Three nested compression springs help a robot's shoulder to lift, and this housing holds them while it swings through about 31° on two side pivots. From the pivot axis, with x forward along the pull rod: the springs, 322, 252 and 196 mm outside with wires of 30, 24 and 19 mm, press forward with up to 45 kN on a seat near x = 342; a rod guide with a 130 mm spigot and four M10 screws on a 172 circle mounts at x = 378; a 324 mm piston travels behind the springs; and a closing plate with eight M12 screws on a 368 circle sits at x = -150. The pivots run in bearings of 45 mm bore and 28 mm width, whose inner faces are 206 mm to either side. The hall is dusty, and 1,500 housings are needed yearly.

The springs push on the front wall and the pivots hold the housing back, so the 45 kN runs from that wall through the can to the trunnions. One ductile iron casting carries it without a joint.

The can is 360 mm across with 13 mm walls. Its 334 mm bore clears the piston and is open at the rear, so springs and piston go in from there. The springs stay squeezed even with the rod uncoupled: they then press the piston on the closing plate with about 22 kN, and go slack only 185 mm further back. With the rod's eye off, undoing the eight M12 screws would throw out plate and piston. With the eye on, it catches on the guide about 15 mm further back and still holds some 20 kN, which unscrewing it would then let loose. So the eye must come off before the plate and go on after it, and the plate must go on and come off in a press with 200 mm of stroke. A warning sign says so: a printed film of 100 x 35 mm, stuck on top of the rear flange between the two upper plate screws once the robot is painted. The program doesn't draw it. The front wall is 20 mm thick and thickens to a nose round the guide.

Inside the wall, steps 4 mm high centre each spring by its bore with 3 mm of play, and the first two steps are the next springs' seats. They are cast, as the springs need no closer fit.

Each trunnion takes 22.5 kN, 14 mm out from its shoulder. That is 315 N m on a 45 mm journal, or 35 MPa. A broad cone leads from the journal into the can. Apart from drilled holes, only the two ends, the guide seat and the trunnions are machined. A lug with a 14 mm hole serves for lifting.

The four 6 mm clamping holes on a 292 circle are blind. Nothing closes them, so if they went right through the front wall, dust could reach the springs and the rod's guide. They stop at x = 352, which leaves 8 mm of wall behind the drill's point.

The part in build123d (millimetres):

```python
"""Balancer housing."""

import math
from collections import namedtuple
from functools import cache
from build123d import *

DRAFT, STOCK, LEAD = 2, 3, 0.8  # on castings; lead-in of seats
PITCH = {3: 0.5, 4: 0.7, 5: 0.8, 6: 1, 8: 1.25, 10: 1.5, 12: 1.75, 16: 2, 20: 2.5}
PRESS = 0.03


class Bearing(namedtuple("Bearing", "name bore d width tight_out tight_in", defaults=(0.04, PRESS))):
    @property
    def seat(self):
        return self.d - self.tight_out

    @property
    def journal(self):
        return self.bore + self.tight_in


TRUNNION_BEARING = Bearing("sealed spherical roller bearing BS2-2209-2RS", 45, 85, 28, -0.02, 0.02)
CAN, CAN_WALL, CAN_REAR, CAN_FRONT, CAN_NOSE = 360, 13, -150, 362, 378
CAN_FLANGE, CAN_SCREWS, CAN_SEAT, CAN_CLAMPS = 412, (368, 8, 22.5), 342, (292, 4)
TRUNNION_SHOULDER = 206
TRUNNION_END = 234
GUIDE_PILOT = 130
GUIDE_SCREWS = (172, 4, 45)
Spring = namedtuple("Spring", "wire outer coils free")
SPRINGS = {"Outer": Spring(30, 322, 5.5, 655), "Middle": Spring(24, 252, 7, 635), "Inner": Spring(19, 196, 9.5, 635)}
SPRING_STEP, SPRING_PLAY = 4, 3  # at both ends each spring is centred by a step, on which the next one stands


def polar(r, angle, at=(0, 0)):
    return (at[0] + r * math.cos(math.radians(angle)), at[1] + r * math.sin(math.radians(angle)))


def ring(d, count, start=0, at=(0, 0)):
    """Evenly spaced places on a pitch circle."""
    return [polar(d / 2, start + 360 * k / count, at) for k in range(count)]


def top(z, x=0, y=0):
    """A sketch plane that looks up; its axes are x and y."""
    return Plane((x, y, z), (1, 0, 0), (0, 0, 1))


def side(y, x=0, z=0):
    """A sketch plane that looks toward -y; its axes are x and z."""
    return Plane((x, y, z), (1, 0, 0), (0, -1, 0))


def front(x, y=0, z=0):
    """A sketch plane that looks toward +x; its axes are y and z."""
    return Plane((x, y, z), (0, 1, 0), (1, 0, 0))


def belt(wheels, grow=0):
    """The outline that a belt takes anticlockwise round circles (x, y, r); a negative r makes a hollow."""
    wheels = [(x, y, r + grow) for x, y, r in wheels]
    normals = [math.degrees(math.atan2(b[1] - a[1], b[0] - a[0]) - math.acos((a[2] - b[2]) / math.dist(a[:2], b[:2])))
               for a, b in zip(wheels, wheels[1:] + wheels[:1])]
    edges = []
    for k, (a, b) in enumerate(zip(wheels, wheels[1:] + wheels[:1])):
        wrap = (normals[k] - normals[k - 1]) % 360 - 360 * (a[2] < 0)
        edges.append(Edge.make_three_point_arc(*(polar(a[2], normals[k - 1] + wrap * t, a) for t in (0, 0.5, 1))))
        edges.append(Edge.make_line(polar(a[2], normals[k], a), polar(b[2], normals[k], b)))
    return Wire(edges)


def outline(wheels, grow=0):
    """A belt, or a circle if there is one wheel only."""
    if len(wheels) > 1:
        return belt(wheels, grow)
    x, y, r = wheels[0]
    return Wire.make_circle(r + grow, top(0, x, y))


def slab(plane, wheels, low, high, grow=0):
    """An outline extruded from low to high over its plane."""
    return Solid.extrude(plane.offset(low) * Face(outline(wheels, grow)), plane.z_dir * (high - low))


def lump(plane, wheels, low, high, radii=(0, 0), widest=None, grow=0, draft=DRAFT):
    """A cast body: the outline holds at widest (low if left out) and leans in from there; radii round its two ends."""
    widest = low if widest is None else widest
    levels = sorted({low, high, min(max(widest, low), high)})
    solid = Solid.make_loft([plane.offset(h) * outline(wheels, grow - abs(h - widest) * math.tan(math.radians(draft))) for h in levels], True)
    for h, r in zip((low, high), radii):
        if r:
            solid = solid.fillet(r, edges_on(solid, plane.offset(h)))
    return solid


def edges_on(shape, plane):
    return [e for e in shape.edges() if all(abs(plane.to_local_coords(e @ t).Z) < 1e-3 for t in (0, 0.4, 1))]


def polygon(points):
    """A closed outline through (x, y), or (x, y, r) where the corner is rounded."""
    corners = []
    for before, p, after in zip(points[-1:] + points[:-1], points, points[1:] + points[:1]):
        here = Vector(*p[:2])
        if len(p) == 2:
            corners.append([here])
            continue
        u, v = (Vector(*before[:2]) - here).normalized(), (Vector(*after[:2]) - here).normalized()
        half = math.acos(u.dot(v)) / 2
        corners.append([here + u * (p[2] / math.tan(half)), here + (u + v).normalized() * (p[2] / math.sin(half) - p[2]), here + v * (p[2] / math.tan(half))])
    edges = []
    for a, b in zip(corners, corners[1:] + corners[:1]):
        edges += [Edge.make_three_point_arc(*a)] if len(a) == 3 else []
        edges.append(Edge.make_line(a[-1], b[0]))
    return Face(Wire(edges))


def turned(profile, plane=Plane.XY):
    """A body of revolution about the plane's normal, from (diameter, height) or (diameter, height, corner radius)."""
    section = Plane(plane.origin, plane.x_dir, -plane.y_dir) * polygon([(p[0] / 2, *p[1:]) for p in profile])
    return Solid.revolve(section, 360, Axis(plane.origin, plane.z_dir))


def blend(a, b, r):
    """Two bodies joined, with a fillet where they meet."""
    both = a.fuse(b).solid()
    return both.fillet(r, [e for e in both.edges() if all(s.shell().distance_to(e @ 0.37) < 1e-3 for s in (a, b))]).solid()


Cut = namedtuple("Cut", "kind name plane way places d depth over more")
CUTS = []


def cutter(cut):
    """The solids that a machined feature takes away."""
    d, z, more = cut.d, -cut.depth, cut.more
    if cut.kind == "face":
        return [slab(cut.plane, more["wheels"], *sorted((cut.way * z, cut.way * cut.over)))]
    if cut.kind == "tap":
        core, end = d - more["pitch"], z - 3 * more["pitch"]
        wall = [(d, cut.over), (d, z), (0, z)] if more["through"] else [(d, cut.over), (d, z), (core, z), (core, end), (0, end)]
    elif more.get("pointed"):
        wall = [(d, cut.over), (d, z), (0, z - 0.3 * d)]
    elif more.get("lead"):
        mouth = d + 2 * more["lead"]
        wall = [(mouth, 0), (d, -more["lead"]), (d, z), (0, z)]
    else:
        wall = [(d, cut.over), (d, z), (more.get("inner", 0), z)]
    tool = turned([(a, cut.way * b) for a, b in [(wall[-1][0], wall[0][1]), *wall]], cut.plane)
    return [tool.moved(Location(cut.plane.x_dir * u + cut.plane.y_dir * v)) for u, v in cut.places]


def machine(kind, name, plane, way, places, d, depth, over, **more):
    CUTS.append(Cut(kind, name, plane, way, list(places), d, depth, over, more))
    add(cutter(CUTS[-1]), mode=Mode.SUBTRACT, clean=False)


def spot_face(name, plane, d, way=1, places=((0, 0),), over=8, inner=0):
    """A round face; inner leaves a spigot standing."""
    machine("round", name, plane, way, places, d, 0, over, inner=inner)


def bore(name, plane, d, depth, way=1, places=((0, 0),), lead=LEAD):
    """An H7 seat with a lead-in, in a face that is already machined."""
    machine("round", name, plane, way, places, d, depth, 0, lead=lead, fit=True)


def drill(name, plane, places, d, depth, way=1, over=0, reamed=False, pointed=False):
    machine("drill", name, plane, way, places, d, depth, over, reamed=reamed, pointed=pointed)


def tap(name, plane, places, d, depth, way=1, over=0, through=False, pitch=None):
    machine("tap", name, plane, way, places, d, depth, over, through=through, pitch=pitch or PITCH[d])


def pour(casting):
    """Starts a piece from its casting: the outer form less the cores."""
    add(casting[0], clean=False)
    if casting[1]:
        add(casting[1], mode=Mode.SUBTRACT, clean=False)


CAN_PLATE = [(*polar(36, a), CAN_FLANGE / 2 - 36) for a in (55, 125, 235, 305)]
SPRING_SEATS = [(s.outer - 2 * s.wire - SPRING_PLAY - up, SPRING_STEP * (k + up)) for k, s in enumerate(SPRINGS.values()) for up in (0, 1)]
SEATS_HIGH = SPRING_SEATS[-1][1]


@cache
def balancer_housing_casting():
    rear, inside = CAN_REAR - STOCK, CAN - 2 * CAN_WALL
    can = turned([(0, rear + 4), (CAN, rear + 4), (CAN, CAN_FRONT - 4, 28), (276, CAN_FRONT, 4), (268, CAN_NOSE + STOCK, 8), (0, CAN_NOSE + STOCK)], front(0).rotated((45, 0, 0)))
    trunnion = [(0, 140), (170, 140), (132, 184, 12), (126, TRUNNION_SHOULDER - 6, 5), (58, TRUNNION_SHOULDER - 6), (56, TRUNNION_SHOULDER + STOCK), (54, TRUNNION_SHOULDER + STOCK),
                (51, TRUNNION_END + STOCK), (0, TRUNNION_END + STOCK)]
    can = blend(can, lump(front(0), CAN_PLATE, rear, CAN_REAR + 52, (0, 12)), 8)
    for way in (1, -1):
        can = blend(can, turned([(d, way * y, *r) for d, y, *r in trunnion], side(0)), 10)
    with BuildPart() as form:
        add(can)
        add(lump(side(0), [(128, 170, 14), (178, 170, 14), (164, 192, 13), (142, 192, 13)], -11, 11, (3, 3), 0))
        add([lump(at, [(0, 0, 30), (0, way * 64, 13)], 150, TRUNNION_SHOULDER - 9, (0, 4)) for at, way in ((side(0), 1), (flip(side(0)), -1))])
    core = turned([(0, rear - 80), (inside, rear - 80), (inside, CAN_SEAT, 5), *((d, CAN_SEAT - h) for d, h in SPRING_SEATS), (GUIDE_PILOT - 8, CAN_SEAT - SEATS_HIGH),
                   (GUIDE_PILOT - 8, CAN_NOSE + 70), (0, CAN_NOSE + 70)], front(0))
    return form.part, [core]


def flip(plane):
    return Plane(plane.origin, plane.x_dir, -plane.z_dir)


with BuildPart() as housing:
    pour(balancer_housing_casting())
    spot_face("rear face", front(CAN_REAR), CAN_FLANGE + 26, -1)
    tap("plate screws", front(CAN_REAR), ring(*CAN_SCREWS), 12, 27, -1)  # with the rod uncoupled the springs push on this plate, as the sign on the flange warns
    spot_face("nose", front(CAN_NOSE), 290)
    bore("guide seat", front(CAN_NOSE), GUIDE_PILOT, CAN_NOSE - CAN_SEAT + SEATS_HIGH + 1)
    tap("guide screws", front(CAN_NOSE), ring(*GUIDE_SCREWS), 10, 18)
    drill("clamping holes", front(CAN_FRONT), ring(*CAN_CLAMPS), 6, 10, pointed=True)  # blind, to keep the dust out
    for way in (1, -1):
        spot_face("trunnion end", side(-way * TRUNNION_END), 80, way)
        spot_face("trunnion", side(-way * TRUNNION_SHOULDER), 90, way, over=TRUNNION_END - TRUNNION_SHOULDER, inner=TRUNNION_BEARING.journal)
    drill("lifting eye", side(-11), [(153, 191)], 14, 22)

result = housing.part
```
